At a drone's tail, between floor and deck 27 mm apart, two posts of 6 mm diameter stand at x = ±19 mm; the datum is midway between them on the floor, y toward the nose. Floor and deck reach back no further than y = -5. This mount sits on the posts, held down by the deck through 1.5 mm rubber rings squeezed to 1.2 mm. It carries a sloping plate, 26 × 23 mm, its underside 2 mm below a plane that starts at y = -27.5, z = 9.3 and rises forward at 28°. Two antenna jacks, at x = ±6 and 17 mm up the slope, reach 8 mm below that plane, and their leads go forward. The plate's two 2.2 mm tapping screws stand at x = ±9.5, 7.5 mm up the slope. Half of a dipole's hub, 5 mm thick and 22 long, lies across the underside at y = -18.5, clamped from below by a keeper, its underside at z = -3.8, with two such screws at (-5, -24) and (5, -13.3). The video antenna weighs 11 g and gets knocked. 1,000 a year.

A sloped seat, a hollow for cables and a cross groove meet in one small body. At 1,000 a year I print it in PA12 powder, which needs no supports inside the hollow and gives a little when the antenna is knocked.

The body is 26 mm wide, like the plate it carries, with 2.5 mm side walls. The hollow opens under the jacks and toward the nose, so their leads run out forward without a sharp turn.

On each side a square sleeve of 9.5 mm slips over a post with a 6.2 mm bore. It is 25.8 mm high, which leaves the 1.2 mm for the squeezed ring, so the mount is held without screws of its own and, at these sizes, can't rattle. Powder printing holds only about ±0.3 mm, though: printed straight to these sizes, a bore may be 5.9 mm and not go over its post, and a sleeve of 25.5 mm leaves its 1.5 mm ring unsqueezed. So I draw the sleeves 0.3 mm higher, at 26.1 mm, and have them faced to 25.8 mm after printing, and I draw the bores 0.3 mm narrower, at 5.9 mm, and have them reamed to 6.2 mm. A jig guides the reamer at the posts' spacing of 38 mm, since a print that is 0.3 mm out there would need more than the bores' 0.2 mm of play.

Half a groove in the underside takes the dipole's hub, with end walls that keep it from sliding and a channel for its lead. All four screws cut into 1.7 mm pilot holes.

The part in build123d (millimetres):

```python
"""Tail mount. Its origin lies on the bay's floor, between the rear standoffs."""

import math
from build123d import *

ON = (Align.CENTER, Align.CENTER, Align.MIN)
SIDES = (1, -1)
BAY_H = 27
TAIL_POST = (19, -171)
RING_SQUEEZED = 1.2
MOUNT_W, MOUNT_BACK, MOUNT_BACK_H, MOUNT_FRONT, MOUNT_WALL, MOUNT_SLOPE, MOUNT_CORNER = 26, -27.5, 9.3, 2, 2.5, 28, 1.5
SLEEVE_W, SLEEVE_BORE, SLEEVE_H = 9.5, 6.2, BAY_H - RING_SQUEEZED  # finished sizes; the deck presses an O-ring down on each sleeve
SLEEVE_STOCK = 0.3  # printed on the sleeves' tops and in their bores' diameter, then faced and reamed off; 0 draws the finished part
LID_L = 23
LID_T = 2.4
LID_SCREW = (9.5, 7.5)
LID_PILOT = 1.7
LID_SCREW_L = 13
LID_BOSS_H = LID_T + 2.5
SMA_HEX_H = 2
DIPOLE_WIRE = 1.4
DIPOLE_HUB = 5
DIPOLE_HUB_L = 22
DIPOLE_Y = -18.5
KEEPER_Z = -3.8
KEEPER_SCREW_L = 9.5
KEEPER_SCREWS = [(-5, -24), (5, -13.3)]
LID_SEAT = Plane(Pos(0, MOUNT_BACK, MOUNT_BACK_H) * Rot(MOUNT_SLOPE, 0, 0))


def outline(corners, plane=Plane.XY):
    """A face through corners (x, y, radius)."""
    with BuildSketch() as sketch:
        Polygon(*[c[:2] for c in corners], align=None)
        for x, y, radius in corners:
            if radius:
                fillet(sketch.vertices().sort_by_distance((x, y, 0))[0], radius)
    return plane * sketch.sketch


def on_slope(along, above):
    """y and z of a point on the tail mount, measured from the plane of the jacks' shoulders."""
    p = LID_SEAT.from_local_coords((0, along, above))
    return p.Y, p.Z


def dipole_seat():
    """The room for the dipole's hub, and for its wire through the end walls."""
    with BuildPart() as seat:
        with Locations(Pos(0, DIPOLE_Y, 0) * Rot(0, 90, 0)):
            Cylinder(DIPOLE_HUB / 2, DIPOLE_HUB_L + 0.2)
            Cylinder(DIPOLE_WIRE / 2 + 0.3, MOUNT_W)
    return seat.part


shoulder, seat = LID_L + 0.3, -SMA_HEX_H
height, floor, roof = on_slope(shoulder, LID_T)[1], on_slope(13.5, -14.5), on_slope(21.8, -4)
side = [(MOUNT_FRONT, 0), (MOUNT_FRONT, height), on_slope(shoulder, LID_T), on_slope(shoulder, seat), on_slope(seat * math.tan(math.radians(MOUNT_SLOPE)), seat), (MOUNT_BACK, 0)]
room = [on_slope(13.5, 1), floor, (MOUNT_FRONT + 1, floor[1]), (MOUNT_FRONT + 1, roof[1]), roof, on_slope(21.8, 1)]
with BuildPart() as mount:
    extrude(outline([(*p, 0) for p in side], Plane.YZ), MOUNT_W / 2, both=True)
    with BuildSketch():
        with Locations((0, MOUNT_BACK)):
            RectangleRounded(MOUNT_W, 2 * MOUNT_W, MOUNT_CORNER, align=(Align.CENTER, Align.MIN))
    extrude(amount=BAY_H, mode=Mode.INTERSECT)
    with Locations((0, -0.5, 0)):
        Box(2 * TAIL_POST[0], 2 * MOUNT_FRONT + 1, height, align=ON)
    with BuildSketch():
        with GridLocations(2 * TAIL_POST[0], 0, 2, 1):
            RectangleRounded(SLEEVE_W, SLEEVE_W, 2)
    extrude(amount=SLEEVE_H + SLEEVE_STOCK)
    with Locations(*[Pos(s * TAIL_POST[0], 0, 0) * Rot(180, 0, 0) for s in SIDES]):
        CounterSinkHole((SLEEVE_BORE - SLEEVE_STOCK) / 2, SLEEVE_BORE / 2 + 0.5, counter_sink_angle=90)
    extrude(outline([(*p, 0) for p in room], Plane.YZ), MOUNT_W / 2 - MOUNT_WALL, both=True, mode=Mode.SUBTRACT)
    add(dipole_seat(), mode=Mode.SUBTRACT)
    with Locations((0, DIPOLE_Y, 0)):
        Box(3, 14, 5.5, align=(Align.CENTER, Align.MIN, Align.MIN), mode=Mode.SUBTRACT)  # way for the dipole's lead
    with BuildSketch(LID_SEAT):
        with Locations(*[(s * LID_SCREW[0], LID_SCREW[1]) for s in SIDES]):
            Circle(LID_PILOT / 2)
    extrude(amount=LID_BOSS_H - LID_SCREW_L - 1, mode=Mode.SUBTRACT)
    with Locations(*KEEPER_SCREWS):
        Cylinder(LID_PILOT / 2, KEEPER_Z + KEEPER_SCREW_L + 1, align=ON, mode=Mode.SUBTRACT)

result = mount.part
```
